- Outer skin of an aileron: two pieces make one aileron, and an aircraft has two ailerons.
- Datum: hinge axis and the middle of the aileron.
- The cut-out in the wing is 764 mm long. Its edge lies 7 mm ahead of the axis, and the wing's trailing edge 72 mm behind it. The wing is about 22 mm thick at the axis.
- The aileron swings 20 degrees each way, and its gap to the wing should not change.
- In the middle, a fixed hinge lug 4 mm wide comes in from ahead, and a horn 5 mm wide, which reaches 6.6 mm behind the axis, points down. The horn belongs to a rib 22 mm wide that bonds inside; foam and two end ribs fill the rest.
- The servo can put 3.2 N m into the horn.
- Sun, rain, 120 km/h.
- 160 pieces a year.

Mass behind a hinge invites flutter, so the skin is the lightest sandwich I can handle: carbon fabric on a thin core, 1.0 mm and 500 g/m². It is laid up in a female mould and cured.

The nose is an arc of 10.5 mm radius about the hinge axis, so its gap to the wing stays the same as it swings. Flat flanks run from there to the trailing edge. The section is symmetrical and parted on its middle plane. With the notch in the middle of the span, the same piece turned over is the other half: one mould serves all four.

The notch is 12 mm wide and reaches 7 mm behind the axis, which clears both lug and horn and still leaves 5 mm of rib to bond on each side. The skin is 760 mm long, 2 mm short of the cut-out at each end. The servo's torque, half to each side, is 1.6 N m round a section of 860 mm², or 0.93 N per mm of skin. Only the carbon carries that, and 500 g/m² allows about 0.3 mm of it, so it sees some 3 MPa of shear; carbon fabric bears tens.

CAD program (build123d, mm):

```python
"""Aileron skin, drawn as the upper half.

Offsets (x) run along the hinge axis from the middle of the aileron, stations (-y) aft of the axis, heights (z) up from it."""

import math
from functools import cache
from build123d import *

BOND = 0.15  # a glue line
SEAM = 0.09  # half of the bonded seam between two half shells
SURFACE_SKIN = 1.0
AILERON = (1550, 2314)
SURFACE_CHORD = 72
SURFACE_NOSE = 10.5
SURFACE_GAP = 2
HORN_NOTCH = (12, -7)


def block(x, stations, z):
    """A box between two offsets, two stations and two heights."""
    return Solid.make_box(abs(x[1] - x[0]), abs(stations[1] - stations[0]), abs(z[1] - z[0]), Plane((min(x), -max(stations), min(z))))


@cache
def slot_plan(x, station, width, length, radius):
    """A round-cornered window, or a round one if the radius is half of both sizes."""
    with BuildSketch() as plan:
        with Locations((x, -station)):
            if width == length == 2 * radius:
                Circle(radius)
            else:
                RectangleRounded(width, length, radius)
    return plan.sketch


def prism(plan, low, high):
    return Solid.extrude(Pos(0, 0, low) * plan.face(), (0, 0, high - low))


AILERON_HALF = (AILERON[1] - AILERON[0]) / 2


def surface_tool(half, inset, skirt):
    """The upper half of a control surface's section, run on under the chord line."""
    angle, radius = math.asin((SURFACE_NOSE - BOND) / SURFACE_CHORD), SURFACE_NOSE - inset
    touch = (-radius * math.sin(angle), radius * math.cos(angle))
    tail = (touch[0] - (touch[1] + 1) / math.tan(angle), -1)
    with BuildPart() as tool:
        with BuildSketch(Plane.YZ):
            with BuildLine():
                RadiusArc(touch, (radius, 0), radius)
                Polyline((radius, 0), (radius + skirt / 12, -skirt), (tail[0] - skirt, -skirt), tail, touch)
            make_face()
        extrude(amount=half, both=True)
    return tool.part


def horn_notch_plan():
    return slot_plan(0, -HORN_NOTCH[1] - 15, HORN_NOTCH[0], 30, 2.5)


half = AILERON_HALF - SURFACE_GAP

with BuildPart() as skin:
    add(surface_tool(half + 5, 0, 2))
    add(surface_tool(half + 15, SURFACE_SKIN, 6), mode=Mode.SUBTRACT)
    add(block((-half, half), (-20, 100), (SEAM, 20)), mode=Mode.INTERSECT)
    add(prism(horn_notch_plan(), -1, 20), mode=Mode.SUBTRACT)

result = skin.part
```
